This is the left main member of a slope mower's chassis. Coordinates are x to the left of the machine's middle, y to the rear, z above the floor, in mm, on the member's centre line.

1. Front end at (460, −298, 403), butted to a 35 mm round tube that climbs forward at 15 degrees.
2. Straight and level at x 460, z 381 from y −207 to 398; undercarriage plates and a cross tube are welded there. Plates have 35.1 mm saddles.
3. Pass under a cage leg at (305, 620, 381).
4. Rear end at (0, 706, 381), butted to the opposite member.
5. A lift actuator pulls forward on that rear joint with up to 5 kN.
6. The track runs from x 500 outwards.
7. Mud, rain and engine shake; 200 a year.

The saddles settle a 35 mm round tube. One continuous S355 tube, bent cold, needs no butt welds between the joints at its two ends. Three bends do it: 15 degrees at y −217, 40 degrees at y 435 and 50 degrees at the rear corner, 233 mm from the middle. All have a 70 mm radius, so one set of bending tools makes them.

The wall follows from the actuator. I take the rear run as a beam resting on its two corners, 465 mm apart: 5,000 × 465 / 4 = 581 N·m. A 4 mm wall has a section modulus of 2.72 cm³, which gives 214 MPa against a yield of 355. A 2.5 mm wall would see 300 MPa, too close for a welded joint that shakes. The tube's flank ends at x 477.5, 22 mm inside the track. Both ends are cut square for the butt welds.

CAD program (build123d, mm):

```python
"""Rail left."""

import math
from collections import namedtuple
from build123d import *

def sin(degrees):
    return math.sin(math.radians(degrees))


def cos(degrees):
    return math.cos(math.radians(degrees))


def tan(degrees):
    return math.tan(math.radians(degrees))


def polar(length, degrees, start=(0, 0)):
    return start[0] + length * cos(degrees), start[1] + length * sin(degrees)


SIDES = (1, -1)  # left, right
TRACK_X = 590
BEAM_D = 60
BEAM_WALL = 4
BEAM_FRONT = 62
BEAM_TURN = 20
BEAM_BEND = 150
DRIVE_X, DRIVE_T, HEEL_U, HEEL_BEND, HEEL_HALF = 490, 10, 688, 23, 32  # outer face of the drive plate
TUBE = 35
CAGE_WALL, RAIL_WALL, POST_WALL = 2.5, 4, 3
NOTCH_D, NOTCH_SET, EAR = 35.5, 0.22, 11.5  # a tube's notch lies NOTCH_SET past the other tube's middle, and its ears stop EAR short of it
RAIL_X, RAIL_Z, KINK_Y, SEAM_Y, RISE = 460, 381, -217, -298, 15
BUMPER_Y, BUMPER_BEND = -578, 90
RAIL_CORNER_Y, RAIL_TURN, REAR_Y = 435, 40, 706
RING_X, RING_Y, RING_Z, RING_END_Y = 305, -396, 697, 470
HOOP_X, HOOP_Y, HOOP_Z = 258, 330, 792
ARCH_PEAK = (-22, 808)
ARCH_R = 1700
POST, POST_YS = 22, (-238, 355)
HOOK_D = 12
HOOK_R = 22
CHEEK_X = 468
FRONT_Y = -745
FACET_X = 190
FACET = 7.5
ROD_D = 8
SKID_D = 16
SKID = ((-693, 213), (-585, 168), (-440, 140))
STRAP_ROD = (6, 60, 35)


def slope_z(y):
    """Height of the bumper's middle."""
    return RAIL_Z + (KINK_Y - y) * tan(RISE)


def front_y(x, middle=FRONT_Y):
    """y of a line that follows the deck's three front facets."""
    return middle + max(abs(x) - FACET_X, 0) * tan(FACET)


def on_heel(along, out=0):
    """(x, u) of a point on the drive plate's folded heel, that far from its inner face."""
    return polar(along, BEAM_TURN, polar(HEEL_BEND + out, BEAM_TURN - 90, (DRIVE_X + HEEL_BEND, HEEL_U)))


BUMPER_Z = slope_z(BUMPER_Y)
BEAM_END = on_heel(HEEL_HALF, DRIVE_T)
ROD_CRANK_X = CHEEK_X - 28  # beyond this the chain rods run square to the cheeks
Bent = namedtuple("Bent", "corners radius d wall notches", defaults=(TUBE, CAGE_WALL, (None, None)))
ALONG_X, ALONG_Y = (1, 0, 0), (0, 1, 0)


def both_ways(half):
    return [*half, *[(-x, y, z) for x, y, z in reversed(half)]]


def post_path(y, foot_axis):
    foot = max(slope_z(y), RAIL_Z)
    return Bent([(0, 0, foot - RING_Z), (0, 0, 0), (RING_X - RAIL_X, 0, 0)], 55, POST, POST_WALL, (foot_axis, ALONG_Y))


def rail_x(y):
    """x of the rail's middle where it runs in to the rear."""
    return RAIL_X - (y - RAIL_CORNER_Y) * tan(RAIL_TURN)


RAIL = [(RAIL_X, SEAM_Y, slope_z(SEAM_Y)), (RAIL_X, KINK_Y, RAIL_Z), (RAIL_X, RAIL_CORNER_Y, RAIL_Z), (rail_x(REAR_Y), REAR_Y, RAIL_Z), (0, REAR_Y, RAIL_Z)]
RING_FOOT_Y = RAIL_CORNER_Y + (RAIL_X - RING_X) / tan(RAIL_TURN)
BENT = {
    "rail left": Bent(RAIL, 70, wall=RAIL_WALL),
    "rail right": Bent([(-x, y, z) for x, y, z in RAIL], 70, wall=RAIL_WALL),
    "bumper": Bent(both_ways([(RAIL_X, SEAM_Y, slope_z(SEAM_Y)), (RAIL_X, BUMPER_Y, BUMPER_Z)]), BUMPER_BEND, wall=RAIL_WALL),
    "cross tube": Bent(both_ways([(RAIL_X, 0, 0)]), 0, wall=RAIL_WALL, notches=(ALONG_Y, ALONG_Y)),
    "top ring": Bent(both_ways([(RING_X, RING_FOOT_Y, RAIL_Z), (RING_X, RING_END_Y, RING_Z), (RING_X, RING_Y, RING_Z)]), 90, notches=[(-s * sin(RAIL_TURN), cos(RAIL_TURN), 0) for s in SIDES]),
    "hoop": Bent(both_ways([(RING_X, 0, RING_Z - HOOP_Z), (HOOP_X, 0, 0)]), 70, notches=(ALONG_Y, ALONG_Y)),
    "arch": Bent([(0, RING_Y, RING_Z), (0, *ARCH_PEAK), (0, HOOP_Y, HOOP_Z)], ARCH_R, notches=(ALONG_X, ALONG_X)),
    "front post left": post_path(POST_YS[0], (0, cos(RISE), -sin(RISE))),
    "front post right": post_path(POST_YS[0], (0, cos(RISE), sin(RISE))),
    "rear post": post_path(POST_YS[1], ALONG_Y),
    "hook": Bent([(0, 42, 0), (0, -HOOK_R, 0), (0, -HOOK_R, -2 * HOOK_R - 4), (0, 62, -2 * HOOK_R - 4)], HOOK_R, HOOK_D, 0),
    "beam": Bent([(0, BEAM_FRONT, 0), (0, BEAM_END[1] - (TRACK_X - BEAM_END[0]) / tan(BEAM_TURN), 0), (BEAM_END[0] - TRACK_X, BEAM_END[1], 0)], BEAM_BEND, BEAM_D, BEAM_WALL),
    "chain rod": Bent(both_ways([(CHEEK_X, front_y(ROD_CRANK_X, 0), 0), (ROD_CRANK_X, front_y(ROD_CRANK_X, 0), 0), (FACET_X, 0, 0)]), 24, ROD_D, 0),
    "skid": Bent([(0, y, z) for y, z in SKID], 100, SKID_D, 0),
    "strap rod": Bent([(0, 0, 0), (0, 0, STRAP_ROD[1])], 0, STRAP_ROD[0], 0),
}


def bore(d, at, along, depth, mode=Mode.SUBTRACT):
    """A round hole in the open part."""
    add(Solid.make_cylinder(d / 2, depth, Plane(origin=at, z_dir=along)), mode=mode)


def tube_points(bent):
    """The corner points of a tube as it leaves the bender: a notched end is EAR short."""
    points = [Vector(p) for p in bent.corners]
    for end, nearest, notch in ((0, 1, bent.notches[0]), (-1, -2, bent.notches[1])):
        if notch:
            points[end] += (points[nearest] - points[end]).normalized() * EAR
    return points


def notch_cuts(bent):
    """Where the hole saw starts at each notched end, and its direction."""
    corners = [Vector(p) for p in bent.corners]
    ends = zip((corners[0], corners[-1]), (corners[1], corners[-2]), bent.notches)
    return [(end + (end - nearest).normalized() * NOTCH_SET - Vector(notch) * TUBE, Vector(notch)) for end, nearest, notch in ends if notch]


def bent_tube(bent):
    points = tube_points(bent)
    with BuildLine(mode=Mode.PRIVATE) as path:
        FilletPolyline(*points, radius=bent.radius) if bent.radius else Line(*points)
    with BuildSketch(Plane(origin=points[0], z_dir=points[1] - points[0]), mode=Mode.PRIVATE) as section:
        Circle(bent.d / 2)
        if bent.wall:
            Circle(bent.d / 2 - bent.wall, mode=Mode.SUBTRACT)
    sweep(section.sketch, path.wire())
    for start, way in notch_cuts(bent):
        bore(NOTCH_D, start, way, 2 * TUBE)


name = "rail left"

with BuildPart() as tube:
    bent_tube(BENT[name])

result = tube.part
```
